This gear turns an inspection camera about its long axis. It sits on the camera's 17 mm neck between a shoulder and a circlip 6 mm apart, and grips through a tolerance ring 4 mm wide, in a groove at mid-length, which slips at 0.75 N m.

The motor's pinion has 18 teeth of module 0.5, its centre is 20.5 mm from the neck's, and its teeth lie 0.5 to 4.5 mm behind the shoulder. It can give 0.17 N m, and the camera needs 0.5.

Just ahead of the shoulder is a ball bearing. Its inner ring is 25.4 mm across and turns with the neck; the outer ring and its housing stand still, 0.6 mm ahead of the pinion's teeth. On the neck, the gear is pushed through a 42 mm bore.

Speed is 5 rpm, the air is dry, and we build 150 a year.

Module and centre distance fix the count: 2 x 20.5/0.5 - 18 = 64 teeth. That multiplies 0.17 N m by 3.56 to 0.6, enough for 0.5 after losses. The tips are 33 mm across and pass the 42 mm bore.

At the clutch's limit the teeth carry 0.75/0.016 = 47 N. On a 4 mm face that is roughly 55 MPa at the root, so brass will do. It is turned and hobbed without any hardening.

The hub is 24 mm across and fills the 6 mm between shoulder and circlip. Being smaller than the bearing's inner ring, it can only ever touch the part that turns with it. The toothed rim starts 0.5 mm further back and so stays clear of the outer ring.

The bore is reamed to 17 and smooth, for the tolerance ring to slip in, with a lead-in on the side that goes on first.

The part in FreeCAD (millimetres):

```python
"""Roll gear. The neck's shoulder lies at z = 28.1, and +z points from there to the circlip."""

import math
import FreeCAD as App
import Part
from FreeCAD import Vector

MOUTH = 0.3
BACKLASH = 0.1
B6904 = (20, 37, 9)
END_PLAY = 0.1
ROLL_BEARINGS = (-2, 19)
ROLL_HUB_D = 24
COLLAR_END = ROLL_BEARINGS[1] + B6904[2]
ROLL_GEAR_D = 17
FINE_M = 0.5
FINE_FACE = 4
ROLL_GEAR_Z = 64
ROLL_GEAR_X = (COLLAR_END + END_PLAY, 34.1)
ROLL_TEETH = 28.6


def polar(r, angle, z):
    return Vector(r * math.cos(math.radians(angle)), r * math.sin(math.radians(angle)), z)


def reamed(shape, z, d, depth):
    """A seat up from z, with a lead-in at the mouth."""
    shape = shape.cut(Part.makeCylinder(d / 2, depth, Vector(0, 0, z)))
    return shape.cut(Part.makeCone(d / 2 + MOUTH, d / 2, MOUTH, Vector(0, 0, z)))


def flank(module, teeth, backlash):
    """(radius, half the tooth's angle) at the root, the involute's start, the pitch circle and the tip; 20 degrees."""
    pitch_r = module * teeth / 2
    base_r, root_r = pitch_r * math.cos(math.radians(20)), pitch_r - 1.25 * module

    def rolled(r):
        a = math.acos(min(base_r / r, 1))
        return math.tan(a) - a

    def half(r):
        return math.degrees((math.pi * module / 2 - backlash) / (2 * pitch_r) + rolled(pitch_r) - rolled(r))

    return [(r, half(r)) for r in (root_r, max(base_r, root_r), pitch_r, pitch_r + module)]


def toothed(module, teeth, z):
    """A spur gear's outline, with a tooth on +x."""
    root, start, pitch, tip = flank(module, teeth, BACKLASH * module)

    def at(point, way, k):
        return polar(point[0], 360 * k / teeth + way * point[1], z)

    edges = []
    for k in range(teeth):
        if start[0] > root[0]:
            edges.append(Part.makeLine(at(root, -1, k), at(start, -1, k)))
        edges.append(Part.Arc(at(start, -1, k), at(pitch, -1, k), at(tip, -1, k)).toShape())
        edges.append(Part.makeLine(at(tip, -1, k), at(tip, 1, k)))
        edges.append(Part.Arc(at(tip, 1, k), at(pitch, 1, k), at(start, 1, k)).toShape())
        if start[0] > root[0]:
            edges.append(Part.makeLine(at(start, 1, k), at(root, 1, k)))
        edges.append(Part.makeLine(at(root, 1, k), at(root, -1, (k + 1) % teeth)))
    return Part.Face(Part.Wire(edges))


start, stop = ROLL_GEAR_X
hub = Part.makeCylinder(ROLL_HUB_D / 2, stop - start, Vector(0, 0, start))
gear = toothed(FINE_M, ROLL_GEAR_Z, ROLL_TEETH).extrude(Vector(0, 0, FINE_FACE))
p = hub.fuse(gear).removeSplitter()
p = reamed(p, start, ROLL_GEAR_D, stop - start)

result = p
Part.show(result)
```
